Last gear of a robot vacuum's wheel drive, which also has to carry the wheel. All z are outboard along its axis from the gear case's datum.
- Driving pinion: nylon, 12 teeth, module 0.8, shift +0.3, z 13 to 18.6, centre distance 17.6. Ratio 32:12.
- Inner seat in the case: 6.25 bore, z 8 to 13.3.
- Outer bearing: sintered bush, 8 bore, z 21 to 27.
- Wheel hub: fits on from z 27.3 to 34 and is held by a 2.6 mm tapping screw from outside. The screw must not carry torque.
- Torque: 0.19 N·m running, 0.4 peak. Wheel load: up to 66 N at z 30.5.
- About 86 rpm, grease, some dust.
- 100,000 a year.

Gear and axle are one acetal moulding, so no joint between them has to carry 0.4 N·m. Acetal also runs well on the nylon pinion and in the bronze bush.

- 32 teeth, 5 wide: the peak puts 0.4 / 0.0128 = 31 N on a tooth. If one tooth takes it at its tip, 1.67 above a root 1.25 thick, that is 31 × 1.67 × 6 / (5 × 1.25²), about 40 MPa; acetal yields at some 65. The running torque gives 19. Sharp corners at the roots would raise the stress there and could start cracks, so the roots have a radius of 0.2, which fits in the 0.2 clearance at the pinion's tips. It still raises the stress by about a third, to some 53 MPa at the peak and 25 running; a radius of 0.05 would raise it by 60% or more, and so bring the peak to the yield point.
- A 6.05 stub runs in the case and a 7.95 journal in the bush. Draft leaves 0.1 to 0.2 of play in the bush, which a wheel at 86 rpm tolerates.
- Beyond the bush the shaft has two flats, 6 across. They drive the hub, so the screw only holds it on. At the peak they carry about 124 N on 16 mm² each, 8 MPa on average.
- The wheel's 66 N acts 3.5 outside the bush's end, a bending of 230 N·mm or about 5 MPa.
- A ring recess leaves a 2.3 web, and the shaft is cored from both ends, so thick sections don't sink. The outer core is the screw's pilot hole.

CAD program (build123d, mm):

```python
"""Axle gear. Last wheel of the train, in one with the axle; two tapered flats drive the hub, so that its screw carries no torque."""

import math
from functools import cache
from build123d import *

DRAFT = 0.7
LEAST_DRAFT = 0.55
FINAL = 32
COARSE = 0.8
SHIFT = 0.3
ROOT_R = 0.2  # at the teeth's roots, where sharp corners would start cracks
AXLE_D = 8
AXLE_END = 7.7
AXLE_FLATS = 6


def polar(r, angle):
    return r * math.cos(math.radians(angle)), r * math.sin(math.radians(angle))


def disc(d, *at):
    with BuildSketch() as s:
        with Locations(*(at or [(0, 0)])):
            Circle(d / 2)
    return s.sketch


def block(w, h, *at, r=0):
    with BuildSketch() as s:
        with Locations(*(at or [(0, 0)])):
            RectangleRounded(w, h, r) if r else Rectangle(w, h)
    return s.sketch


def flatted(d, across):
    return disc(d) & block(2 * d, across)


@cache
def teeth(module, count, shift, phase=0.0):
    """Involute teeth, 20 degrees, with rounded roots, each thinned by 0.1 module for backlash."""
    pitch, press = module * count / 2, math.radians(20)
    base, tip, root = pitch * math.cos(press), pitch + module * (1 + shift), pitch - module * (1.25 - shift)
    involute = lambda a: math.tan(a) - a
    half = lambda r: math.degrees(module * (math.pi / 2 + 2 * shift * math.tan(press) - 0.1) / (2 * pitch) + involute(press) - involute(math.acos(min(base / r, 1))))
    start, edges = max(base, root), []
    radii = (start, (start + tip) / 2, tip)
    for k in range(count):
        at, following = (k + phase) * 360 / count, (k + 1 + phase) * 360 / count
        up, down = [polar(r, at - half(r)) for r in radii], [polar(r, at + half(r)) for r in radii[::-1]]
        gap = [down[-1], *([polar(root, at + half(start)), polar(root, following - half(start))] if root < start else []), polar(start, following - half(start))]
        edges += [Edge.make_three_point_arc(*up), Edge.make_line(up[-1], down[0]), Edge.make_three_point_arc(*down), *(Edge.make_line(a, b) for a, b in zip(gap, gap[1:]))]
    face = Face(Wire(edges))
    return face.fillet_2d(ROOT_R, [v for v in face.vertices() if math.hypot(v.X, v.Y) < root + 0.01])


def prism(sketch, z0, z1, draft=DRAFT, on=Plane.XY):
    """The sketch at z0, drawn to z1 and narrowing by the draft on the way."""
    way, solids = Vector(0, 0, math.copysign(1, z1 - z0)), []
    for face in sketch.faces():
        solid = Solid.extrude(face.moved(Pos(0, 0, z0)), way * abs(z1 - z0))
        if draft:
            solid = solid.draft([f for f in solid.faces() if abs(f.normal_at().Z) < 0.5], Plane((0, 0, z0), z_dir=way), draft)
        solids.append(solid.moved(on.location))
    return solids


def pad(sketch, z0, z1, draft=DRAFT, on=Plane.XY):
    add(prism(sketch, z0, z1, draft, on))


def pocket(sketch, z0, z1, draft=DRAFT, on=Plane.XY):
    add(prism(sketch, z0, z1, draft, on), mode=Mode.SUBTRACT)


def cored(d, z0, z1, *at):
    """Holes on tapered core pins; d is at the mouth, z0."""
    pocket(disc(d, *at), z0, z1, LEAST_DRAFT)


with BuildPart() as p:
    pad(teeth(COARSE, FINAL, -SHIFT, 0.5), 13.5, 18.5, 0)
    pocket(disc(19.5) - disc(10), 13.5, 16.2, 3)
    pad(disc(6.05), 13.5, 8.5, LEAST_DRAFT)
    pad(disc(AXLE_D - 0.05), 18.5, 27.3, LEAST_DRAFT)
    pad(flatted(AXLE_END, AXLE_FLATS), 27.3, 34, LEAST_DRAFT)
    pocket(disc(3.2), 8.5, 23)
    cored(2.2, 34, 23)

result = p.part
```
